- Top of an outer-rotor drone motor. It joins magnet can, shaft and propeller seat, and spins at up to 9,000 rpm.
- z runs up the motor's axis from its mounting seat.
- Magnet can: 27.6 mm outside, 25.8 mm bore, top edge at z 16.6.
- Shaft: 3.00 mm, right through, to be gripped.
- Upper bearing: its inner ring, 4.1 mm across, ends at z 13.8 and must be touched without rubbing the outer ring.
- Windings: up to z 14.9, on a core 22.4 mm across.
- Propeller seat: 20.6 mm across, lying at z 19.5, with three M1.6 screws on a 14.4 mm circle that reach down to z 16.2.
- Carries 0.16 N m and 9 N of lift. Warm air from the windings has to get out.
- 240,000 a year.

Can and shaft must run true to each other at 9,000 rpm, so the bell is turned from 6061-T6 bar rather than cast.

A spigot of 25.76 mm centres the can, and a rim as wide as the can sits on its edge. The 2.98 mm bore grips the shaft over 5.7 mm. A 4.1 mm hub reaches down to the bearing's inner ring and touches nothing else. The disc's underside is at z 15.6, 0.7 mm above the windings.

That leaves 3.9 mm of metal for the threads, of which the screws use 3.3.

Air leaves through three curved slots, 1.5 mm wide, on a radius of 11.2 mm. There they lie just outside the propeller seat, which would otherwise cover them. The three bridges between them share 0.16 N m / 11.2 mm = 14 N. Slots and threads are milled, and the bell is anodised red.

The part in build123d (millimetres):

```python
"""Motor bell."""

import math
from build123d import *

CAN_D = 27.6
CAN_BORE = 25.8
CAN_Z = (1.3, 16.6)
TUBE_TOP = 13.0
BELL_TOP = 19.5
SHAFT_D = 3.0
BAYONET_PCD = 14.4


def polar(r, degrees):
    return r * math.cos(math.radians(degrees)), r * math.sin(math.radians(degrees))


def outline(points):
    """A closed wire through corners (x, y) or (x, y, radius)."""
    corners, marks = [Vector(p[0], p[1]) for p in points], []
    for k, point in enumerate(points):
        here, radius = corners[k], point[2] if len(point) > 2 else 0
        back, on = (corners[k - 1] - here).normalized(), (corners[(k + 1) % len(points)] - here).normalized()
        half = math.acos(max(-1, min(1, back.dot(on)))) / 2
        marks.append([here + back * (radius / math.tan(half)), here + (back + on).normalized() * (radius / math.sin(half) - radius), here + on * (radius / math.tan(half))] if radius else [here])
    edges = []
    for mark, following in zip(marks, marks[1:] + marks[:1]):
        edges += [Edge.make_three_point_arc(*mark)] if len(mark) > 1 else []
        edges += [Edge.make_line(mark[-1], following[0])] if (mark[-1] - following[0]).length > 1e-6 else []
    return Wire(edges)


def turned(profile, start=0.0, end=360.0):
    """Corners (r, z), revolved about z."""
    return Solid.revolve(Face(Plane.XZ * outline(profile)), end - start, Axis.Z).rotate(Axis.Z, start)


F683 = (3, 7, 3, 8.1, 0.8)
BELL = [(0, TUBE_TOP + F683[4]), (2.05, TUBE_TOP + F683[4]), (2.05, 15.6), (CAN_BORE / 2 - 0.32, 15.6), (CAN_BORE / 2 - 0.02, 15.9), (CAN_BORE / 2 - 0.02, CAN_Z[1]), (CAN_D / 2, CAN_Z[1]), (CAN_D / 2, 17.1), (10.8, BELL_TOP), (0, BELL_TOP)]
THIRDS = (0, 120, 240)
BELL_SLOTS = (11.2, 1.5, 76)
BELL_THREADS = [polar(BAYONET_PCD / 2, turn) for turn in THIRDS]

radius, width, arc = BELL_SLOTS
with BuildPart() as bell:
    add(turned(BELL))
    Hole(SHAFT_D / 2 - 0.01)
    with BuildSketch(Plane.XY.offset(BELL_TOP)):
        with PolarLocations(0, len(THIRDS)):
            SlotArc(Edge.make_circle(radius, start_angle=60 - arc / 2, end_angle=60 + arc / 2), width)
        with Locations(*BELL_THREADS):
            Circle(0.8)
    extrude(amount=-5, mode=Mode.SUBTRACT)

result = bell.part
```
